This part joins the frame of a crane-hung glass lifter to the spindle it turns on. Take the deck's top face as datum and measure downward. The deck is 8 mm steel plate with an 88.3 mm hole, and it hangs its load on you: 6.6 kN along the axis with the pane flat, or 6.6 kN across it plus about 280 N m with the pane upright.

Inside go two taper roller bearings, 50 × 72 × 15, at 11 to 26 mm and 28.5 to 43.5 mm, with a 72 × 2.5 DIN 472 circlip between them taking the thrust. A 3 mm cover and an 8 mm lip seal fill the 11 mm above, and a 7 mm end cap closes the bottom; all are 72 mm outside. The glass can come up to 56 mm. The joint is slow, works outdoors and must stay in line after assembly to the frame. We need 300 a year.

Everything inside is 72 mm across, so one straight bore serves bearings, seal, cover and cap. I turn the hub from thick S355 tube, weld it into the deck, and only then bore it to 71.98 mm, both bearing seats in one pass. Welding would pull seats bored beforehand out of line.

A shoulder between the seats would prevent that single pass, so the thrust goes through the circlip in a groove 75 mm across and 2.65 mm wide. Its 1.5 mm depth gives about 346 mm², and 6.6 kN is 19 MPa.

Outside, an 88 mm spigot fills the deck's hole. Below it the body grows to 98 mm, so the deck rests on a 5 mm shoulder and the weld doesn't carry the pane alone. The wall there is 13 mm. The whole hub is 51.5 mm high, which leaves 4.5 mm to the glass. Chamfers of 0.8 mm at both mouths start the pressed parts.

The part in build123d (millimetres):

```python
"""Hub. Z runs up from its lower end, 51.5 mm below the deck's top face.

FRAME_BOTTOM is that top face. It and the heights named _Z count from a level 70 mm below it.
"""

from build123d import *

TUBE_H = 40
TUBE_Z = 90
FRAME_BOTTOM = TUBE_Z - TUBE_H / 2
DECK_T = 8
BEARING_D = 72
HUB_D, HUB_SPIGOT = 98, 88
HUB_Z = 18.5  # keeps the hub's lower end 4.5 mm off the glass at its highest
CIRCLIP_Z, CIRCLIP_T, CIRCLIP_GROOVE_D, CIRCLIP_GROOVE_W = 41.5, 2.5, 75, 2.65  # DIN 472
UPPER_BEARING_Z = CIRCLIP_Z + CIRCLIP_T
CUT = Mode.SUBTRACT


def outline(*corners):
    """A sketch through corners (x, y), or (x, y, r) where the corner is rounded."""
    with BuildSketch() as shape:
        with BuildLine():
            Polyline(*[c[:2] for c in corners], close=True)
        make_face()
        for x, y, r in (c for c in corners if len(c) == 3):
            fillet(shape.vertices().sort_by_distance((x, y, 0))[0], r)
    return shape.sketch


def spun(*profile, mode=Mode.ADD):
    """Revolves corners (diameter, z) about Z."""
    revolve(Plane.XZ * outline(*[(c[0] / 2, *c[1:]) for c in profile]), Axis.Z, mode=mode)


def rod(d, z0, z1, at=((0, 0),), on=Plane.XY, mode=Mode.ADD):
    with BuildSketch(on.offset(z0)) as circles:
        with Locations(*at):
            Circle(d / 2)
    extrude(circles.sketch, z1 - z0, mode=mode)


def bore(d, z0, z1, at=((0, 0),), on=Plane.XY):
    rod(d, z0, z1, at, on, CUT)


def circles_of(part, d):
    return part.edges().filter_by(GeomType.CIRCLE).filter_by(lambda e: abs(2 * e.radius - d) < 0.001)


HUB_H = FRAME_BOTTOM - HUB_Z
HUB_PROFILE = [(HUB_SPIGOT - 1, HUB_H), (HUB_SPIGOT, HUB_H - 0.5), (HUB_SPIGOT, HUB_H - DECK_T), (HUB_D, HUB_H - DECK_T), (HUB_D, 0.5), (HUB_D - 1, 0)]
HUB_GROOVE = UPPER_BEARING_Z - CIRCLIP_GROOVE_W - HUB_Z

with BuildPart() as hub:
    spun((0, HUB_H), *HUB_PROFILE, (0, 0))
    bore(BEARING_D - 0.02, 0, HUB_H)  # M7 seat
    chamfer(circles_of(hub, BEARING_D - 0.02), 0.8)
    bore(CIRCLIP_GROOVE_D, HUB_GROOVE, HUB_GROOVE + CIRCLIP_GROOVE_W)

result = hub.part
```
